Design the upper half of a steel fork that carries three rollers and swivels under a van door. Origin: pivot axis and this part's upper face; y points to the load roller.

- Pivot pin, pressed in from above, with a knurled neck of 8.3 mm.
- Two upright guide-roller pins at x = ±23.7, y = 36 mm, with 5 mm tails. Each takes 150 N sideways, 5.5 mm above the face. Stay within the shadow of their 17 mm rollers.
- The fork's lower half sends up a 19 mm wide steel tab, its near face at y = 19 mm. The two halves must become one rigid piece.
- A horizontal axle with a 6 mm tail passes through both halves 13 mm below the face.
- The load roller, 26 mm across, occupies y = 30 to 40 mm round that axle. It pushes up with 500 N at worst.

An arm's eye turns beneath, within 11 mm of the pivot. Road water; 30,000 a year.

One pressing can do this: a V-shaped plate with two ears for the guide rollers and a tab bent down between them to meet the lower half. I use 3 mm S355 of cold-forming quality, because the tab's inside radius is only 2.5 mm and its edges get welded.

The ears are 13 mm wide, which leaves 4 mm each side of the 5 mm hole. A 150 N shove acts 7 mm above the plate's mid-plane and bends that section to 150 × 7 / (8 × 3² / 6) = 88 MPa. The ears' inner edges are 34.4 mm apart, so the load roller turns between them, and their lower edges clear its rim by 6.9 mm.

The tab is 14 mm wide against the neighbour's 19 mm, so a weld fillet has a 2.5 mm land down each edge. It ends 6 mm beyond the axle's centre. Reliefs 3 mm wide beside the tab keep the bend from tearing into the plate. The 6 mm axle hole is drilled through both tabs after welding, so that they line up. The pivot hole is 8.2 mm, for the knurl to bite.

The part in CadQuery (millimetres):

```python
"""Top plate."""

from math import radians, sin, tan
import cadquery as cq

SHEET_T, BEND_R = 3, 2.5  # top and lower plates
CORNER_R, RELIEF_R = 1.5, 1.2
TAIL_D = 6  # riveted tails of pivot pin and axle
TOP_HOLE_D = 8.2
FLANK, APEX_Y, NOSE_R = 35, -22.5, 17.5  # the V of both plates
GUIDE_X, GUIDE_Y, EAR_W, CROOK_Y = 23.7, 36, 13, 24.5
EAR_R = 6  # the ears' ends, under the rollers
NOTCH_W, NOTCH_Y = 3, 11.8
TOP_TAB_W = 14
LAP_Y = 19
AXLE_DROP, TAB_END = 13, 6  # axle below the top face; each tab's end beyond the axle
TOP_BEND_Y = LAP_Y - SHEET_T - BEND_R
EARS = [(-GUIDE_X, GUIDE_Y), (GUIDE_X, GUIDE_Y)]
POST_TAIL_D = 5


def rounded_plate(corners):
    """A sheet below z = 0 from corners (x, y, radius)."""
    plate = cq.Workplane("XY").polyline([(x, y) for x, y, _ in corners]).close().extrude(-SHEET_T)
    for x, y, radius in corners:
        if radius:
            corner = cq.selectors.NearestToPointSelector((x, y, -SHEET_T / 2))
            plate = plate.edges("|Z").edges(corner).fillet(radius)
    return plate


def bent_tab(width, height):
    """A tab that leaves the top plate along +y and bends down to z = -height."""
    outer = BEND_R + SHEET_T
    s = sin(radians(45))
    return (
        cq.Workplane("YZ")
        .moveTo(TOP_BEND_Y, 0)
        .threePointArc((TOP_BEND_Y + outer * s, outer * s - outer), (LAP_Y, -outer))
        .lineTo(LAP_Y, -height)
        .lineTo(LAP_Y - SHEET_T, -height)
        .lineTo(LAP_Y - SHEET_T, -outer)
        .threePointArc((TOP_BEND_Y + BEND_R * s, BEND_R * s - outer), (TOP_BEND_Y, -SHEET_T))
        .close()
        .extrude(width / 2, both=True)
        .edges("|Y").edges("<Z").fillet(CORNER_R)
    )


def vee(half_width, back):
    """A carriage plate's outline: round nose, two flanks, and the corners of its back, given for the right half."""
    half = [(half_width, APEX_Y + half_width / tan(radians(FLANK)), CORNER_R), *back]
    return [(0, APEX_Y, NOSE_R), *half, *[(-x, y, r) for x, y, r in reversed(half)]]


def top_corners():
    """The top plate's flat outline, up to the tab's bend."""
    r, edge = EAR_W / 2, TOP_TAB_W / 2
    return vee(GUIDE_X + r, [
        (GUIDE_X + r, GUIDE_Y + r, EAR_R), (GUIDE_X - r, GUIDE_Y + r, EAR_R), (GUIDE_X - r, CROOK_Y, CORNER_R),
        (edge + NOTCH_W, NOTCH_Y, RELIEF_R), (edge, NOTCH_Y, RELIEF_R), (edge, TOP_BEND_Y, 0)])


tab = bent_tab(TOP_TAB_W, AXLE_DROP + TAB_END)
plate = (
    rounded_plate(top_corners())
    .union(tab)
    .copyWorkplane(cq.Workplane("XY"))
    .hole(TOP_HOLE_D)
    .pushPoints(EARS)
    .hole(POST_TAIL_D)
)
axle_hole = (
    cq.Workplane("XZ", origin=(0, LAP_Y, -AXLE_DROP))
    .circle(TAIL_D / 2)
    .extrude(2 * SHEET_T, both=True)
)

result = plate.cut(axle_hole)
```
